- Keep a strapped 250 g battery from sliding on a drone's hard, smooth deck, and cushion it. At full throttle the battery presses with 20 N.
- Datum: frame centre, y aft. The free deck runs from y = -28.6, behind a camera mount, to y = 89, but in the middle only to y = 74. It is about 15 mm wide each side of the centre line at y = 0 and 18 mm at y = 29.
- Flush screws, 6.7 mm across, lie at (±10, 34) and (±10, 83.5) and take a 2 mm key.
- A plug passes through a deck opening that begins at y = 16.5, is about 21 mm wide from y = 21 to 25, narrows to 11 mm by y = 30 and ends at y = 38.5.
- A strap opening, 21 mm wide, takes the middle of the free deck's front end, back to about y = -18.
- Triangular lightening windows surround two crossings, at y = 0 and 58.5.
- No tools to fit it; 20,000 a year.

Grip comes from rubber, and a flat shape in these numbers comes cheapest from a steel-rule die. The pad is cut from 2 mm sheet with a self-adhesive back, so it is simply pressed on.

It covers the deck from y = -28 to 78. The front edge clears the camera mount and steps back round the strap opening, so that only a tab on each side reaches y = -28, and the rear edge stops short of the last two screws. A V in the middle of the rear edge runs forward to y = 64, and leaves bare the last triangular window and the deck's 3 mm bar behind it. Along the sides it follows the deck's own edge, which gives the battery the widest seat.

The triangular windows repeat those of the deck. Rubber over an opening would have nothing to stick to and would only add mass. The plug's opening is repeated too, and widened at its rear corners to uncover the key sockets of the screws at (±10, 34).

I keep some rubber beside those screws, and it laps about 1 mm over their heads. A key still turns them, but the pad's edge must be lifted to draw them out.

CAD program (build123d, mm):

```python
"""Battery pad."""

from build123d import *

PAD_T = 2
DECK_SIDE = [(14.6, -6, 120), (15.4, 12, 60), (18.8, 29, 8), (14.8, 37.5, 10), (14.8, 72.5, 3)]
PAD_FRONT = [(0, -17.2, 30), (10.5, -19, 2), (11, -28, 1), (18, -28, 1.5)]
BATTERY_PAD = [*PAD_FRONT, *DECK_SIDE, (16.8, 76.5, 1.5), (13.5, 78, 2), (9, 77.5, 3), (0, 63, 1.5)]
TRUSS_FRONT, TRUSS_REAR, TRUSS_HOLE = 0, 58.5, 3.5
TRUSS_SIDE = [(4.5, 0, 3), (11, 17.5, 0.85), (11, -17.5, 0.85)]
TRUSS_HUB_SIDE = [(11, 17.5, 0.85), (11, -17.5, 0.85), (4.3, -3.6, 0.85), (6.4, 0, 5), (4.3, 3.6, 0.85)]  # the rear cross has a round hub
TRUSS_END = [(0, 4.5, 1.2), (5.8, 13.5, 1.2), (0, 15.2, 9)]
TRUSS_LONG_END = [(0, -4.5, 1.2), (7.6, -16, 1.2)]
PAD_WINDOW = [(0, 18, 12), (7.5, 16.2, 2), (11, 21, 2), (10.6, 29.5, 1), (12.4, 32, 2), (11.8, 36.5, 2.5), (7.5, 36.6, 1), (6, 38.5, 1)]


def across_y(half):
    """The corners of an outline that is symmetric about the y axis, from its +x half."""
    return [*half, *[(-x, y, r) for x, y, r in reversed(half) if x]]


def moved(corners, dy=0, sx=1, sy=1):
    return [(sx * x, sy * y + dy, r) for x, y, r in corners]


def outline(corners):
    """A face from corners (x, y, radius)."""
    if sum(a[0] * b[1] - b[0] * a[1] for a, b in zip(corners, [*corners[1:], corners[0]])) < 0:
        corners = corners[::-1]
    with BuildSketch() as sketch:
        Polygon(*[corner[:2] for corner in corners], align=None)
        for x, y, radius in corners:
            if radius:
                fillet(sketch.vertices().sort_by_distance((x, y, 0))[0], radius)
    return sketch.sketch


TRUSS_WINDOWS = [*[moved(window, y, sx=side) for window, y in ((TRUSS_SIDE, TRUSS_FRONT), (TRUSS_HUB_SIDE, TRUSS_REAR)) for side in (1, -1)],  # the deck has the same windows
                 *[across_y(moved(TRUSS_END, TRUSS_FRONT, sy=way)) for way in (1, -1)], across_y(moved(TRUSS_LONG_END, TRUSS_REAR))]


def truss():
    with BuildSketch() as sketch:
        for window in TRUSS_WINDOWS:
            add(outline(window))
        with Locations((0, TRUSS_FRONT), (0, TRUSS_REAR)):
            Circle(TRUSS_HOLE / 2)
    return sketch.sketch


with BuildPart() as pad:
    with BuildSketch():
        add(outline(across_y(BATTERY_PAD)))
        add(truss(), mode=Mode.SUBTRACT)
        add(outline(across_y(PAD_WINDOW)), mode=Mode.SUBTRACT)
    extrude(amount=PAD_T)

result = pad.part
```
